A short 8 mm stainless shaft turns each track of a pool robot, and this bearing carries it in the side frame, under chlorinated water. Measured outward from the inner mouth of the frame's hole, the hole is 13 mm across for 14 mm and then widens to 14.6 mm. The shaft's 12 mm collar ends 2.3 mm before the mouth, and the pinion's face stands 16 mm beyond it. The pinion pushes sideways at 22 mm with 80 N at work and 155 N at stall, at 165 rpm. The bearing goes in by hand from the inside and must keep the shaft's end play near 0.6 mm; 40,000 are needed a year.

The load hangs outside the frame, so the bearing uses nearly all the length between collar and pinion: 17.7 mm of the 18.3 mm, which leaves the 0.6 mm of end play. With 0.2 mm of play in the 8.2 mm bore, the shaft can tilt by only 0.2 / 17.7, or 0.65 degrees. At stall the mean pressure is 155 N / (8 x 17.7 mm) = 1.1 MPa, but the overhang raises it to about 7 MPa at the outer end. Acetal bears that, and it runs in water without grease.

It is injection moulded round a core pin, whose four fins form the slits and draw out at the outer end. A 19 mm flange, 2 mm thick, stops it at the hole's mouth and takes the collar. A bead 0.3 mm high springs out where the hole widens, so no screw or glue is needed. The outer end tapers to lead it in.

Without slits, though, the bearing wouldn't go in by hand. The bead must shrink by 0.6 mm across to pass the 13 mm hole, and a closed ring with a 2.4 mm wall takes roughly 700 N for that, against the 100 N or so of a thumb. So four slits, 1.5 mm wide and 12 mm long, run in from the outer end: the four fingers between them bend inward at a push of about 60 N. A slit in the line of the load raises the 7 MPa to about 8 MPa, which acetal still bears.

CAD program (build123d, mm):

```python
"""Drive bush. z points outward, and the inner mouth of the frame's hole is at z = -8."""

import math
from build123d import *

DRAFT = 1.0
PLAY = 0.2  # on the diameter of a water-lubricated bearing
TRACK_Y = 162
SHAFT_D = 8
DRIVE_REACH = 8
BUSH_D, BUSH_FLANGE, BUSH_LIP, BUSH_GRIP, BUSH_BEAD, END_PLAY = 13, 19, 2, 6, 0.3, 0.3
FRAME_Y = 154
SLIT_W, SLIT_L = 1.5, 12  # the fingers between the slits bend inward, so that the bead passes the hole by hand


def lean(length, draft=DRAFT):
    return abs(length) * math.tan(math.radians(draft))


def rod(d, z0, z1, at=(0, 0), draft=0, on=Plane.XY):
    """A round body that is d across at z0 and narrows toward z1."""
    base = Plane((at[0], at[1], z0), z_dir=(0, 0, z1 - z0))
    if draft:
        return on.location * Solid.make_cone(d / 2, d / 2 - lean(z1 - z0, draft), abs(z1 - z0), base)
    return on.location * Solid.make_cylinder(d / 2, abs(z1 - z0), base)


def cored(d, mouth, end, places=((0, 0),), on=Plane.XY, draft=0):
    """A hole with a lead-in at its mouth."""
    lead_in = mouth + math.copysign(0.5, end - mouth)
    add([rod(d, mouth, end, at, draft, on).fuse(rod(d + 0.8, mouth, lead_in, at, 45, on)) for at in places], mode=Mode.SUBTRACT)


def outline(corners, z=0):
    """A closed wire through corners (x, y) or (x, y, radius); z is a height, or a height for each x."""
    height = z if callable(z) else lambda x: z
    flat, runs = [Vector(c[0], c[1]) for c in corners], []
    for k, c in enumerate(corners):
        p, r = flat[k], c[2] if len(c) > 2 else 0
        a, b = (flat[k - 1] - p).normalized(), (flat[(k + 1) % len(flat)] - p).normalized()
        half = math.radians(a.get_angle(b) / 2)
        run = [p + a * (r / math.tan(half)), p + (a + b).normalized() * (r / math.sin(half) - r), p + b * (r / math.tan(half))] if r else [p]
        runs.append([Vector(q.X, q.Y, height(q.X)) for q in run])
    edges = []
    for run, after in zip(runs, runs[1:] + runs[:1]):
        edges += [Edge.make_three_point_arc(*run)] if len(run) == 3 else []
        edges += [Edge.make_line(run[-1], after[0])] if (run[-1] - after[0]).length > 1e-6 else []
    return Wire(edges)


def turned(profile, mode=Mode.ADD, on=Plane.XZ):
    """A profile of corners (radius, z), revolved about z."""
    revolve(Face(on.location * outline(profile)), Axis.Z, mode=mode)


reach = DRIVE_REACH

end, r, neck, flange = TRACK_Y - END_PLAY - FRAME_Y, BUSH_D / 2, BUSH_GRIP + 0.1, -reach - BUSH_LIP
with BuildPart() as bush:
    turned([(0, flange), (BUSH_FLANGE / 2, flange), (BUSH_FLANGE / 2, -reach), (r, -reach), (r, neck), (r + BUSH_BEAD, neck + 0.2), (r + BUSH_BEAD, neck + 0.6), (r - 0.3, end),
            (0, end)])
    cored(SHAFT_D + PLAY, flange, end)
    with Locations((0, 0, end)):  # two cuts across the bore make the four slits
        Box(2 * BUSH_D, SLIT_W, 2 * SLIT_L, mode=Mode.SUBTRACT)
        Box(SLIT_W, 2 * BUSH_D, 2 * SLIT_L, mode=Mode.SUBTRACT)

result = bush.part
```
